This shell covers the lower front of a humanoid's torso, with electronics behind it; 100 are needed a year, for indoor use and light knocks. Count from the waist joint's centre. The frame's front face, 62 mm ahead, has M3 threads 56 mm out at height 104 mm and 40 mm out at 142. The chest shell follows a rounded seam, level at 72 mm up at the sides, then through (128, 104) and (100, 146) to a top at 175; at 72 mm up the surface is about 320 mm wide and 120 mm ahead, at the top 346 and 128. The rear cover meets it in the plane through the joint. Raised thighs need the sides open from 35 mm under the joint downward, for 65 mm ahead. A trim panel covers the screws, with corners at (0, 78), (64, 87), (92, 137) and (42, 164) on both sides; two tabs, 8 × 26 mm, sit 55 mm out and 15 mm down.

The shell encloses live electronics, so it is PC-ABS of fire class V0. It is moulded with a 2.5 mm wall.

At 100 a year only a simple tool is bearable, so the whole shape comes out of two plates without slides. The surface is laid out as if it were widest 34 mm behind the rear edge, so the sides still lean to the pull there. Posts and screw wells widen outward by 1 degree a side. The arches for the thighs have sloping edges, on which the tool's halves can shut. The side edges under the chest shell need such a slope too: cut straight along the pull, they would lean less than 3 degrees to it over the last 25 mm before the rear edge, and the tool's halves would rub and wear there. So they fall 1.5 mm toward the rear over those 25 mm, which makes 3.4 degrees. They end 71.2 mm up on the outside and 72 mm on the inside, at most 0.8 mm under the rear cover's top edge. The chest shell's designer is asked to let its side edges fall by the same 1.5 mm over the same 25 mm; otherwise the gap of 0.6 mm between the shells would open to 2.1 mm at the rear.

Four posts, 10 mm at the foot, reach back to the frame, with 2 mm under each screw head. Their holes are 3.6 mm for M3, to take up the scatter of the shrinkage. Beds 0.8 mm deep locate the panel and the tabs. In beds of their own size painted tabs would jam, so the tabs' beds are 0.2 mm larger all round, 8.4 × 26.4 mm. Two shallow grooves mark each side. The shell is painted.

CAD program (build123d, mm):

```python
"""Belly. The waist joint's centre lies at (0, 0, 262); the front looks along -y, and z is up."""

import math
from bisect import bisect
from functools import cache
from itertools import accumulate
from typing import NamedTuple
from build123d import *

ELBOW_Y = -10  # the elbow lies ahead of both arm axes, so that it folds further
WRIST = 190
TRUNK_ROWS = [(176, -135, 135, -116, 130, 4), (218, -141, 141, -117, 147, 4), (284, -149, 149, -118, 157, 4),
              (344, -162, 162, -121, 157, 3.8), (405, -172, 172, -126, 157, 3.7), (469, -174, 174, -130, 154, 3.7),
              (517, -171, 171, -122, 144, 3.5), (562, -164, 164, -100, 118, 3.1), (597, -144, 144, -76, 91, 2.6),
              (622, -102, 102, -50, 68, 2.3), (637, -62, 62, -32, 56, 2.2)]


def eased(rows, count):
    """So many rows at even steps along the outline."""
    steps = [math.hypot(b[0] - a[0], max(abs(v - u) for u, v in zip(a[1:5], b[1:5]))) for a, b in zip(rows, rows[1:])]
    rates = [[(v - u) / h for u, v in zip(a, b)] for a, b, h in zip(rows, rows[1:], steps)]
    inner = ([2 * p * q / (p + q) if p * q > 0 else 0 for p, q in zip(a, b)] for a, b in zip(rates, rates[1:]))
    slopes, out = [rates[0], *inner, rates[-1]], []
    for i in range(count):
        s, k = i * sum(steps) / (count - 1), 0
        while k < len(steps) - 1 and s > steps[k]:
            s, k = s - steps[k], k + 1
        t, h = s / steps[k], steps[k]
        out.append([(1 + 2 * t) * (1 - t) ** 2 * a + t * (1 - t) ** 2 * h * p + t * t * (3 - 2 * t) * b + t * t * (t - 1) * h * q
                    for a, b, p, q in zip(rows[k], rows[k + 1], slopes[k], slopes[k + 1])])
    return out


def section(z, x0, x1, y0, y1, *fullness, count=28):
    """Points at even steps round one row, from the middle of the back."""
    bulge = lambda v, t: math.copysign(abs(round(v, 9)) ** (2 / fullness[-(math.cos(t) < 0)]), v)
    turns = [k * math.pi / 200 for k in range(401)]
    fine = [((x0 + x1 + (x1 - x0) * bulge(math.sin(t), t)) / 2, (y0 + y1 + (y1 - y0) * bulge(math.cos(t), t)) / 2) for t in turns]
    run = [0, *accumulate(map(math.dist, fine, fine[1:]))]
    spots = [(bisect(run, s := run[-1] * k / count) - 1, s) for k in range(count)]
    return [Vector(*(a + (b - a) * (s - run[i]) / (run[i + 1] - run[i]) for a, b in zip(fine[i], fine[i + 1])), z) for i, s in spots]


def inset(rows, depth, closed):
    """The rows of a surface that lies so deep under this one (above it, if negative)."""
    out = []
    for k, row in enumerate(rows):
        a, b = rows[max(k - 1, 0)], rows[min(k + 1, len(rows) - 1)]
        flare = [(b[i] - a[i]) / (b[0] - a[0]) * (-1) ** i for i in range(1, 5)]
        lift = closed * depth * math.sin(math.atan(max(flare, key=abs))) * min(1, max(map(abs, flare)) ** 2)
        out.append([row[0] + lift, *(row[i] + (lift * f - depth * math.hypot(1, f)) * (-1) ** i for i, f in zip(range(1, 5), flare)), *row[5:]])
    return out


@cache
def lofted(rows, depth, closed):
    ends, rows = (rows[0][0], rows[-1][0]), inset(eased(rows, 2 * len(rows) + 2), depth, closed)
    if depth > 0:  # a room runs out past the open ends
        rows[0][0] = min(rows[0][0], ends[0] - 0.3)
        rows[-1][0] = rows[-1][0] if closed else max(rows[-1][0], ends[1] + 0.3)
    return Solid.make_loft([Wire([Edge.make_spline(section(*row), periodic=True, parameters=list(range(29)))]) for row in rows])


def skin(rows, depth=0, closed=True):
    """The smooth solid through the rows, or the one that lies so deep inside it."""
    return lofted(tuple(rows), depth, closed)


X, Y, Z = Vector(1, 0, 0), Vector(0, 1, 0), Vector(0, 0, 1)
SLIP = 0.04
CENTRE = [(0, 0)]


def facing(origin, normal, across=None):
    """A plane at a point of a link, looking along normal."""
    return Plane(origin, x_dir=across or (Y if abs(Vector(normal).X) > 0.9 else X), z_dir=normal)


def polar(radius, angle):
    return radius * math.cos(math.radians(angle)), radius * math.sin(math.radians(angle))


def circle_of(count, radius, start=0.0):
    return [polar(radius, start + 360 * k / count) for k in range(count)]


def both(*spots):
    """The spots and their mirror images, as one way round."""
    return [*spots, *((-s[0], *s[1:]) for s in reversed(spots) if s[0])]


def rounded(corners):
    """A face within corners (u, v) or (u, v, radius)."""
    points, arcs = [Vector(c[0], c[1]) for c in corners], []
    for k, (p, corner) in enumerate(zip(points, corners)):
        a, b = (points[k - 1] - p).normalized(), (points[(k + 1) % len(points)] - p).normalized()
        r, half = (*corner, 0)[2], math.acos(max(-1, a.dot(b))) / 2
        arcs.append((p + a * (r / math.tan(half)), p + (a + b).normalized() * (r / math.sin(half) - r), p + b * (r / math.tan(half))) if r else (p, p, p))
    return linked(arcs)


def belt(circles):
    """A face within a belt that runs anticlockwise round circles (u, v, radius); a negative radius is a hollow."""
    normals = []
    for (u0, v0, r0), (u1, v1, r1) in zip(circles, [*circles[1:], circles[0]]):
        normals.append(math.degrees(math.atan2(v1 - v0, u1 - u0) - math.acos(round((r0 - r1) / math.hypot(u1 - u0, v1 - v0), 12))))
    arcs = []
    for k, (u, v, r) in enumerate(circles):
        wrap = (normals[k] - normals[k - 1]) % math.copysign(360, r)
        arcs.append([Vector(u, v) + Vector(*polar(r, normals[k - 1] + wrap * f)) for f in (0, 0.5, 1)])
    return linked(arcs)


def linked(arcs):
    """A face within three-point arcs, with straights where they don't meet."""
    edges = []
    for k, (start, middle, end) in enumerate(arcs):
        if (start - arcs[k - 1][2]).length > 1e-5:
            edges.append(Edge.make_line(arcs[k - 1][2], start))
        if (end - start).length > 1e-5:
            edges.append(Edge.make_three_point_arc(start, middle, end))
    return Face(Wire(edges))


def oblong(u0, u1, v0, v1, r=0):
    return rounded([(u0, v0, r), (u1, v0, r), (u1, v1, r), (u0, v1, r)])


def prism(face, axis, start, end):
    """The face drawn out from start to end along "x" (it lies in y, z), "y" (in x, z) or "z" (in x, y)."""
    plane, way = {"x": (Plane.YZ, X), "y": (Plane.XZ, Y), "z": (Plane.XY, Z)}[axis]
    return Solid.extrude(Pos(way * start) * plane.location * face, way * (end - start))


def pocket(face, axis, start, end):
    add(prism(face, axis, start, end), mode=Mode.SUBTRACT)


def rods(plane, spots, d, top, bottom):
    return [Solid.make_cylinder(d / 2, top - bottom, Plane(plane.from_local_coords((u, v, bottom)), plane.x_dir, plane.z_dir)) for u, v in spots]


def spun(profile, plane=Plane.XY):
    """The solid of a profile (diameter, z), or (diameter, z, chamfer), turned about the plane's normal."""
    corners, points = [Vector(p[0] / 2, 0, p[1]) for p in profile], []
    for k, (p, step) in enumerate(zip(corners, profile)):
        points += [p + (q - p).normalized() * step[2] for q in (corners[k - 1], corners[(k + 1) % len(corners)])] if step[2:] else [p]
    return Solid.revolve(Face(Wire.make_polygon([plane.from_local_coords(p) for p in points])), 360, Axis(plane.origin, plane.z_dir))


FLOAT = 0.2  # end play beside each disc
PIN_PLAY = 0.02
PIN_SEAT = 4.4
BOARD_T, BOARD_LIFT, MAGNET_T = 1.6, 2.5, 2.5
HUB_BOSS = 3  # the rotor hub's boss, which carries its encoder magnet, is so much wider than the shaft
ROTOR_TRACK = 4


class Module(NamedTuple):
    name: str
    gears: str  # the size whose discs and carrier it has
    outside: float  # of the drum
    wall: float  # front wall, with the ring's flange behind it
    web: float  # rotor web and end cap
    nose: float  # spigot round the main bearing
    lip: float  # of the nose, over the main bearing
    main: tuple  # crossed roller bearing: bore, outside, width
    collar: float  # of the flange, behind that bearing
    face: float  # z of the flange's face
    plate: float  # thickness of the link's plate round the nose
    journal: tuple  # shaft bearings: bore, outside, width, name
    front: float  # z of the front one
    seal: tuple  # bore, which is the carrier's outside; outside, which is the ring's bore; width
    needle: tuple  # disc bearings: bore, outside, width, which is the disc's too
    lobes: int  # of a disc, and so the ratio; the ring has one roller more
    ring: tuple  # the rollers' pitch radius, diameter and length
    throw: float
    pins: tuple  # count, diameter, circle, length
    mount: tuple  # count, thread, circle, length of the screws
    thread: float  # in the output flange, between the pins
    cap_thread: float
    stator: tuple  # outside, stack, height of the end turns, lead
    sleeve: float  # the stator's bore
    rotor: float  # outside
    tube: float  # outside of the cable tube
    board: float  # diameter of the driver board
    plug: str  # of each of its two bus sockets
    torque: tuple  # rated and peak at the output, N m, at 85 % efficiency
    grams: tuple  # stack, windings, rotor, main bearing
    outrigger: tuple = ()  # a needle bearing in the nose, round a crank's hub: bore, outside, width

    @property
    def flat(self):
        """From the shaft's axis to the flat that the rotor drives."""
        return 0.45 * self.journal[0]

    @property
    def grip(self):
        """So much of that plate lies under the screws' heads."""
        return self.mount[3] - self.wall

    @property
    def floor(self):
        """Of the drum; the ring's flange lies on it."""
        return self.mount[1] - self.wall

    @property
    def land(self):
        """Lip and ring bear on the main bearing's outer ring from this diameter out."""
        return self.main[1] - 4 * math.ceil((self.main[1] - self.main[0]) / 16)

    @property
    def tip(self):
        """z of the nose's end."""
        return self.main[2] + (0.5 + self.outrigger[2] if self.outrigger else self.lip)

    @property
    def root(self):
        """The blend between the flange and its collar."""
        return 0.5 if self.collar > 2 else 0.2

    @property
    def ring_bore(self):
        """Between the grooves; the discs' teeth clear it."""
        return 2 * max(self.ring[0], self.ring[0] - self.ring[1] / 2 + 2 * self.throw + 0.1)

    @property
    def seal_seat(self):
        """z of the shoulder behind the rollers, which lie between the seal's case and the main bearing."""
        return -self.ring[2] - FLOAT

    @property
    def pilot(self):
        """The next link's bore round the flange."""
        return self.main[0] + SLIP

    @property
    def discs(self):
        """The rear faces of both discs."""
        return [-self.collar - k * (self.needle[2] + FLOAT) for k in (1, 2)]

    @property
    def carrier(self):
        return self.discs[1] - FLOAT

    @property
    def pin_hole(self):
        """In the discs."""
        return self.pins[1] + 2 * self.throw + PIN_PLAY

    @property
    def pin_ends(self):
        return self.carrier - PIN_SEAT, self.carrier - PIN_SEAT + self.pins[3]

    @property
    def tail(self):
        """The cable tube's rear end, with the output encoder's magnet."""
        return self.board_seat - BOARD_T - 0.5 - MAGNET_T

    @property
    def hub(self):
        return self.carrier - self.journal[2]

    @property
    def stack(self):
        return -self.wall - 1 - self.stator[2]

    @property
    def rotor_web(self):
        return self.stack - self.stator[1] - self.stator[2] - 1

    @property
    def rim(self):
        return self.rotor_web - self.web - 1

    @property
    def board_seat(self):
        return self.rim - self.web - BOARD_LIFT

    @property
    def rotor_magnet(self):
        """Bore and outside."""
        return self.journal[0] + HUB_BOSS, self.journal[0] + HUB_BOSS + 2 * ROTOR_TRACK

    @property
    def output_magnet(self):
        return self.tube, round(1.5 * self.tube)

    @property
    def room(self):
        return self.rotor + 1.4

    @property
    def lugs(self):
        return circle_of(4, self.room / 2 + self.cap_thread, 45)

    @property
    def leads(self):
        """Where the three phase leads rise, in a duct outside the rotor, to the board."""
        return [(-self.room / 2 - self.stator[3] / 2 - 0.5, k * (self.stator[3] + 2.2)) for k in (-1, 0, 1)]

    @property
    def board_screws(self):
        return circle_of(3, self.board / 2 - 4)

    @property
    def ways(self):
        return 2 * int(self.plug[-1])

    @property
    def socket(self):
        """x of both sockets' mouths, and their distance from the middle."""
        return {"Micro-Fit 2x3": (4, 19), "Mini-Fit 2x3": (8, 22), "Mini-Fit 2x4": (8, 23)}[self.plug]

    @property
    def pegs(self):
        """The sockets' locating pegs."""
        (x, y), (back, across) = self.socket, (4.6, [0]) if "Micro" in self.plug else (6.6, [way * 2.1 * (self.ways / 2 - 1) for way in (-1, 1)])
        return [(x - back, way * y + step) for way in (1, -1) for step in across]

    @property
    def pin_spots(self):
        return circle_of(self.pins[0], self.pins[2] / 2, 180 / self.pins[0])

    @property
    def output_spots(self):
        return circle_of(self.pins[0], self.pins[2] / 2)

    @property
    def mount_spots(self):
        return circle_of(self.mount[0], self.mount[2] / 2, 180 / self.mount[0])


SMALL = Module("Small", "Small", outside=77, wall=5, web=1.5, nose=60, lip=1.6, main=(40, 56, 8), collar=2, face=10, plate=6, journal=(12, 21, 7, "3801"), front=-0.5,
               seal=(40, 47, 4), needle=(16, 20, 6), lobes=39, ring=(22.5, 2, 15.8), throw=0.45, pins=(6, 5, 30, 32), mount=(6, 3, 68, 8), thread=4, cap_thread=2.5,
               stator=(67, 12, 2.5, 1.2), sleeve=50, rotor=72.6, tube=8, board=68, plug="Micro-Fit 2x3", torque=(24, 74), grams=(75, 50, 62, 66))
KNEE_DRIVE = facing((-7, -8, -143), -X, Z)
ELBOW = facing((12, ELBOW_Y, 0), X, Z)
SERVO_HALF = 18
NECK_YAW = facing((0, 0, 604), Z, X)
ARM_BACK = 39
ARM_STAY = -72
FOREARM_X = ELBOW.origin.X + SMALL.face + 10
FOREARM_STAY = -62
SPAR = 17  # half of the shank's width, and of the spine's
DECK_Z = NECK_YAW.origin.Z - SERVO_HALF
SADDLE_Y = (54, 64)  # its legs
CALF_SCREWS = [(-21, -71), (4, -256)]  # y, z
FIXINGS = {
    "pelvis cowl": [((x, SADDLE_Y[1], 142), Y) for x in (-16.5, 16.5)],
    "hub cap": [((0, 33.5, 40), Z), ((0, 37.5, -40), -Z)],
    "thigh front": [((-30, -68, -104), -Y), ((21, -26, -272), X), ((-27, -26, -272), -X)],
    "outer thigh": [((KNEE_DRIVE.origin.X, 54, -72), X), ((KNEE_DRIVE.origin.X, -36, -68), X), ((21, -34, -234), X), ((21, 22, -234), X)],
    "inner thigh": [((-27, -36, -221), -X), ((-35, -62, -176), -X)],
    "knee cap": [((21, -22, -306), X), ((-27, -22, -306), -X)],
    "shin": [((way * SPAR, y, z), X * way) for y, z in ((-43, -148), (-24, -256)) for way in (1, -1)],
    "outer calf": [((SPAR, y, z), X) for y, z in CALF_SCREWS],
    "inner calf": [((-SPAR, y, z), -X) for y, z in CALF_SCREWS],
    "toe cap": [((way * 40, y, -40.5), X * way) for y in (-90, -10) for way in (1, -1)],
    "heel cap": [((way * 40, y, -40.5), X * way) for y in (16, 29) for way in (1, -1)],
    "chest": [((x, -62, z), -Y) for x, z in both((90, 554), (40, 494))],
    "belly": [((x, -62, z), -Y) for x, z in both((56, 366), (40, 404))],
    "back": [((x, 62, z), Y) for x, z in both((132, 474), (110, 555), (134, 412))],
    "battery door": [((x, 62, z), Y) for x, z in both((127, 310), (36, 535))],
    "neck sleeve": [((x, 14, DECK_Z), Z) for x in (-54, 54)],
    "helmet": [((way * 45, -21, z), X * way) for z in (797, 821) for way in (1, -1)],
    "crown": [((x, -18, 830), Y) for x in (-30, 30)],
    "nape": [((x, -18, 786), Y) for x in (-34, 34)],
    "shoulder sleeve": [((-92, 0, 30), Z), ((-72, 42, 16), Y)],
    "other shoulder sleeve": [((-92, 0, -30), -Z), ((-72, 42, -16), Y)],
    "front arm shell": [((-43.5, -7, -108), -X), ((-43.5, -7, -171), -X), ((24, 26.5, -58), X)],
    "rear arm shell": [((-43.5, 7, -171), -X), ((0, ARM_BACK, ARM_STAY - 3), Y)],
    "arm panel": [((43.5, 0, -108), X), ((43.5, 7, -171), X)],
    "outer forearm": [((FOREARM_X, 7, z), X) for z in (FOREARM_STAY - 3, -102)],
    "inner forearm": [((-25, y, 79 - WRIST), -X) for y in (3, 17)],
}
STOP_BUTTON, POWER_SWITCH = facing((0, 102, 570), Y), facing((-46, 102, 566), Y)  # under the nape, above any back load
MOULDED_WALL = 2.5
SEAM, POST_D, POST_SEAT, FAR = 0.6, 10, 2, 300


def keep(face, axis, start=-FAR, end=FAR):
    add(prism(face, axis, start, end), mode=Mode.INTERSECT)


def trim(face, axis, start=-FAR, end=FAR):
    pocket(face, axis, start, end)


DRAFT, OVERRUN = math.tan(math.radians(1)), 34  # each half's surface is widest so far beyond the parting, which gives its sides draft
FRONT_ROWS = [(z, x0, x1, y0, 2 * OVERRUN - y0, 1.08 * n) for z, x0, x1, y0, _, n in TRUNK_ROWS]
REAR_ROWS = [(z, x0, x1, -2 * OVERRUN - y1, y1, 1.02 * n) for z, x0, x1, _, y1, n in TRUNK_ROWS]
MOULDED_HOLE = 3.6  # for M3, ISO 273 coarse: it takes up the scatter of the shrinkage
SEAM_Z = 334  # in the sides, between the upper and the lower shells
BELLY_EDGE = both((FAR, 100), (FAR, SEAM_Z), (156, SEAM_Z, 20), (128, 366, 60), (100, 408, 50), (44, 437, 110))
EDGE_FALL = (25, 1.5)  # length and drop of the side edges' fall toward the rear: 3.4 degrees to the pull, since the mould's halves shut on each other there
CHEST_INSET = both((0, 340, 200), (64, 349, 10), (92, 399, 6), (42, 426, 100))
BREAST_PLATE = both((0, 466, 90), (134, 504, 8), (122, 570, 10), (72, 592, 8), (44, 574, 40))
BELLY_TAB = (55, 247)
TAB_PLAY = 0.2  # round a tab in its bed, for paint and scatter
BREAST_PAD = [(135, 520, 2), (143, 520, 2), (134, 560, 2), (127, 562, 2)]
COLLAR_GROOVES = [((85, 608), (110, 598)), ((100, 589), (124, 578))]
VENT_PANEL = both((0, 363), (53, 365, 8), (50, 446, 10), (0, 448))  # it stands a little proud, round the vents
DOOR_PAD = facing((0, 159, 375), Y)  # a raised thumb pad, which takes the gate
HIP_ARCH = both((92, 160), (68, 228, 12), (0, 232))


def drafted(plane, d, start=0):
    """A post or well that widens toward the skin."""
    return spun([(0, start), (d, start), (d + 2 * DRAFT * 100, start + 100), (0, start + 100)], plane)


def belly_tab(way):
    """The bed of a tab of 8 x 26, with its play."""
    (x, z), u, v = BELLY_TAB, 4 + TAB_PLAY, 13 + TAB_PLAY
    return prism(oblong(way * x - u, way * x + u, z - v, z + v, 3 + TAB_PLAY), "y", -FAR, 0)


@cache
def trunk_form(cover):
    """A trunk shell's outside, solid: the skin with its screw wells, grooves, raised panels and the beds of its insets."""
    rows, front = FRONT_ROWS if cover in ("chest", "belly") else REAR_ROWS, lambda face: prism(face, "y", -FAR, 10)
    holes = [drafted(facing(at, way), 6.5, POST_SEAT) for at, way in FIXINGS[cover]] + [drafted(STOP_BUTTON, 39), drafted(POWER_SWITCH, 25)] * (cover == "back")
    beds = {"chest": [front(rounded(BREAST_PLATE)), *(front(rounded([(s * 134, 384), (s * 156, 356), (s * FAR, 356), (s * FAR, 359), (s * 157, 359), (s * 136, 386)])) for s in (1, -1))],
            "belly": [front(rounded(CHEST_INSET)), belly_tab(1), belly_tab(-1), *(front(oblong(s * 140, s * FAR, z, z + 2)) for z in (262, 292) for s in (1, -1))]}
    beds["chest"] += [front(belt([(s * x, z, 1.2) for x, z in ends])) for ends in COLLAR_GROOVES for s in (1, -1)]
    panels = [prism(rounded(VENT_PANEL), "x", s * 140, s * FAR) for s in (1, -1)]
    raised = {"chest": [*panels, *(front(rounded([(s * x, z, r) for x, z, r in BREAST_PAD])) for s in (1, -1))], "back": panels}
    body = skin(rows) + spun([(0, 0), (24, 0), (32, -3.5), (0, -3.5)], DOOR_PAD) if cover == "battery door" else skin(rows)
    for region in raised.get(cover, ()):
        body += region & skin(rows, -0.8)
    return body.cut(*(bed - skin(rows, 0.8) for bed in beds.get(cover, ())), *holes)


def trunk_shell(cover, *bosses):
    way, planes = FIXINGS[cover][0][1].Y, [facing(at, way) for at, way in FIXINGS[cover]]
    room = skin(REAR_ROWS if way > 0 else FRONT_ROWS, MOULDED_WALL, False).cut(*bosses, *(drafted(plane, POST_D) for plane in planes))
    add(trunk_form(cover).cut(room))
    keep(oblong(way * SEAM / 2, way * FAR, 100, 700), "x")
    add([rod for plane in planes for rod in rods(plane, CENTRE, MOULDED_HOLE, POST_SEAT, 0)], mode=Mode.SUBTRACT)


with BuildPart() as belly:
    trunk_shell("belly")
    edge, (run, fall) = rounded(BELLY_EDGE), EDGE_FALL
    add(prism(edge, "y", -FAR, -run) + Solid.extrude(Pos(Y * -run) * Plane.XZ.location * edge, Y * run - Z * fall), mode=Mode.INTERSECT)
    trim(rounded(HIP_ARCH), "x")

result = belly.part
```
